- Swings 32° to move a vacuum breaker's contacts, with up to 160 N m.
- Datum: middle between the side plates, right positive.
- Runs in two flanged bronze bushes, 19.96 mm bore when fitted, from 28 to 37 each side.
- Between the bushes sit a lever, a stop dog and a flag, all with hexagon holes 22 across flats. Spacers fill the rest. Wanted end play: 0.2 mm a side.
- Right: a crank, 15 wide, with a hexagon hole 17 across flats, starting at 37.2. Then a 2.5 mm washer of 13 mm bore and about 1 mm of shims of 12 mm bore.
- Left: a second flag, −71 to −40, turns freely on a 12 mm bore.
- Both ends need retaining. 1,500 a year.

The largest neighbours have hexagon holes, so I start from drawn hexagon bar in 42CrMo4, saw it and turn the rest away. The middle hexagon, 21.95 across flats, runs from −27.8 to 27.8. Its end faces are also the shoulders, 0.2 mm from each bush flange.

Journals of 19.91 mm follow on both sides. The crank's hexagon, 16.95 across flats, is milled. Its corners measure 19.6 mm, so it passes through the right bush on assembly. That stub is the weakest section: 160 N m over 0.188 × 16.95³ gives 175 MPa in torsion, which is why plain mild steel won't do.

The left end is 11.95 mm for the free flag, the right end 12 mm for washer and shims. Each end has a circlip groove. The whole shaft is 132.8 mm long and zinc plated.

The model, in CadQuery:

```python
"""Output shaft."""

import math
import cadquery as cq

RUN = 0.05
END_PLAY = 0.2
EDGE = 0.15
SHIM = 1  # where circlips enclose rolled plates, a pack of 0 to 2 mm of DIN 988 rings is chosen on assembly, for 0.1 to 0.3 of end play
SHIM_ROOM = SHIM + END_PLAY / 2
INNER = 30
SHAFT = 12
OUTPUT_D = 20
OUTPUT_HEX = 22
STUB_HEX = 17
BUSH_FLANGE = 2
OUTPUT_JOURNAL = OUTPUT_D - 0.09
HEX_END = INNER - BUSH_FLANGE - END_PLAY
OUT_CRANK_X = (37.2, 52.2)
FLAG_WIDE = 31
CHARGE_FLAG_X = -71


def rod(d, start, end):
    return cq.Workplane("XY", origin=(0, 0, start)).circle(d / 2).extrude(end - start)


def hexagon(flats, start, end):
    return cq.Workplane("XY", origin=(0, 0, start)).polygon(6, 2 * flats / math.sqrt(3)).extrude(end - start)


WASHER = {4: (4.3, 9, 0.8), 5: (5.3, 10, 1), 6: (6.4, 12, 1.6), 8: (8.4, 16, 1.6), 12: (13, 24, 2.5)}  # ISO 7089
CIRCLIP = {8: (7.6, 3.2, 1.5, 0.8), 10: (9.6, 3.3, 1.8, 1), 12: (11.5, 3.3, 1.8, 1), 20: (19, 4, 2.6, 1.2), 30: (28.6, 5, 3.5, 1.5)}  # DIN 471: groove, lug, back, thickness


def circlip_groove(d, face, way):
    """The ring to cut from a shaft for a circlip."""
    root, wide = CIRCLIP[d][0], CIRCLIP[d][3] + 0.1
    return cq.Workplane("XY", origin=(0, 0, face)).circle(root / 2 + 4).circle(root / 2).extrude(way * wide)


OUT_SHIM_X = OUT_CRANK_X[1] + WASHER[12][2]
OUT_CLIP_X = OUT_SHIM_X + SHIM_ROOM

JOURNAL_START = CHARGE_FLAG_X + FLAG_WIDE + END_PLAY

charge_end = rod(SHAFT - RUN, CHARGE_FLAG_X - 3, JOURNAL_START).faces("<Z").chamfer(EDGE)
journal = rod(OUTPUT_JOURNAL, JOURNAL_START, OUT_CRANK_X[0]).faces("<Z or >Z").chamfer(EDGE)
output_end = rod(SHAFT, OUT_CRANK_X[0], OUT_CLIP_X + 3).faces(">Z").chamfer(EDGE)

shaft = (
    journal
    .union(charge_end)
    .union(output_end)
    .union(hexagon(OUTPUT_HEX - RUN, -HEX_END, HEX_END))
    .union(hexagon(STUB_HEX - RUN, *OUT_CRANK_X))
    .cut(circlip_groove(SHAFT, CHARGE_FLAG_X - END_PLAY, -1))
    .cut(circlip_groove(SHAFT, OUT_CLIP_X, 1))
)

result = shaft
```
